We need the lid over a battery bay on a driverless pallet vehicle. One person takes it off to reach the batteries.

X is from the vehicle's centre plane, Z from the floor, Y from the bay's middle. The cover rests on a wall top at X 370 to 380, Z 363, along the whole bay. Two ribs at Y ±550.5 have their tops at Z 363 and outer edges at X 570; their corners are cut at 45° from (523, 363) to (570, 316). Each rib has M5 threads at X 485 on top and at Z 250 on its side. A sill's outer face is at X 570, up to Z 120, and the metal rail of a safety edge, fixed to the sill, ends at Z 86.

Neighbouring hoods start at Y ±557. Battery fittings reach Z 354, and X 513 at most; the batteries' own tops are at Z 317 and reach X 564. Nothing may stand far out of the side, as the vehicle passes gates. Dry indoor use; 80 a year.

The cover only has to keep hands and dirt off the batteries, so 2 mm DC01 sheet is enough. It is laser-cut, bent twice by 45° to follow the ribs, and powder-coated. The folds stiffen the 1,112 mm length between the ribs, and the wall supports the inner edge.

That length leaves 1 mm to each hood. The skirt ends at Z 88: it overlaps the sill by 32 mm and stays 2 mm above the safety edge's rail. Four 5.5 mm holes take the M5 screws, two on top and two in the side.

The cover weighs just under 8 kg, which one person can lift with two hands. Two windows of 62.2 x 28.2 mm in the slope, 800 mm apart, take snap-in recessed pulls, so no handle stands out. The pulls are 14 mm deep and end 4.7 mm above the batteries. The cut outline has a 0.3 mm chamfer, because hands hold it there.

The part in build123d (millimetres):

```python
"""Side cover."""

from functools import cache
from build123d import *

def both(v):
    return (-v, v)


CLEAR = {3: 3.4, 4: 4.5, 5: 5.5, 6: 6.6, 8: 9, 10: 11, 12: 13.5}  # ISO 273 medium
edge_break = 0.3  # on cut outlines that a hand meets; sheet too large for the tumbler is dressed so at the bench before it is coated
plate_t = 10
half_w = 570
top_z = 365
well_x = 370
skin_t = 2
skin_x, skirt_z = half_w + skin_t, 88
rib_y = 545.5  # the ribs' inner faces; their middles are half of plate_t further out
shoulder_x = 525
cover_l = 1112
cover_screw_x, cover_screw_z = 485, 250
pull_y = 400
pull_l = 62
pull_w = 28
X, Y, Z = Vector(1, 0, 0), Vector(0, 1, 0), Vector(0, 0, 1)
ACROSS = Plane((0, 0, 0), x_dir=X, z_dir=-Y)  # sketch in X and Z
HANGING = (Align.CENTER, Align.CENTER, Align.MAX)


def facing(point, normal):
    """A place whose Z points out of a face, with Y up if the face is upright."""
    level = Z.cross(normal)
    return Location(Plane(point, x_dir=level if level.length else X, z_dir=normal))


def drilled(places, d, depth):
    with Locations(*places):
        Cylinder(d / 2, depth, align=HANGING, mode=Mode.SUBTRACT)


def bent(outside, t, r):
    """Section of bent sheet: its outer mould line, which turns clockwise, its thickness and its inside radius."""
    points = [Vector(p) for p in outside]
    inward = [(b - a).normalized().cross(Z) for a, b in zip(points, points[1:])]
    inside = [p + (m + n) * (t / (1 + m.dot(n))) for p, m, n in zip(points, inward[:1] + inward, inward + inward[-1:])]
    with BuildSketch() as section:
        Polygon(*points[::-1], *inside, align=None)
        for corners, radius in ((points, r + t), (inside, r)):
            fillet([section.vertices().sort_by_distance(corner)[0] for corner in corners[1:-1]], radius)
    return section.sketch


def break_edges(part, t, size, rims=()):
    """Chamfers the cut outline of a sheet t thick on both sides, and these rims of holes, in the open part; a size of 0 leaves it as cut."""
    normals = {}
    for face in part.faces():
        for edge in face.outer_wire().edges():
            normals.setdefault(edge, []).append(face.normal_at(edge @ 0.5))
    square = [edge for edge, pair in normals.items() if len(pair) == 2 and pair[0].dot(pair[1]) < 0.5]
    if size:
        chamfer([*(edge for edge in square if abs(edge.length - t) > 0.01), *rims], size)


def shoulder(knee):
    return bent([(well_x + 0.5, top_z), (knee, top_z), (skin_x, top_z - skin_x + knee), (skin_x, skirt_z)], skin_t, skin_t)


def on_slope(knee, y):
    """The middle of a cover's 45 degree slope."""
    return facing(((knee + skin_x) / 2, y, top_z - (skin_x - knee) / 2), X + Z)


cover_fixings = [place for y in both(rib_y + plate_t / 2) for place in (Pos(cover_screw_x, y, top_z), facing((skin_x, y, cover_screw_z), X))]


@cache
def make_side_cover(edge=edge_break):
    with BuildPart() as part:
        extrude(ACROSS * shoulder(shoulder_x), amount=cover_l / 2, both=True)
        drilled(cover_fixings, CLEAR[5], skin_t)
        with BuildSketch(*[Plane(on_slope(shoulder_x, y)) for y in both(pull_y)]):
            RectangleRounded(pull_l + 0.2, pull_w + 0.2, 3)
        extrude(amount=-skin_t, mode=Mode.SUBTRACT)
        break_edges(part, skin_t, edge)
    return part.part


result = make_side_cover()
```
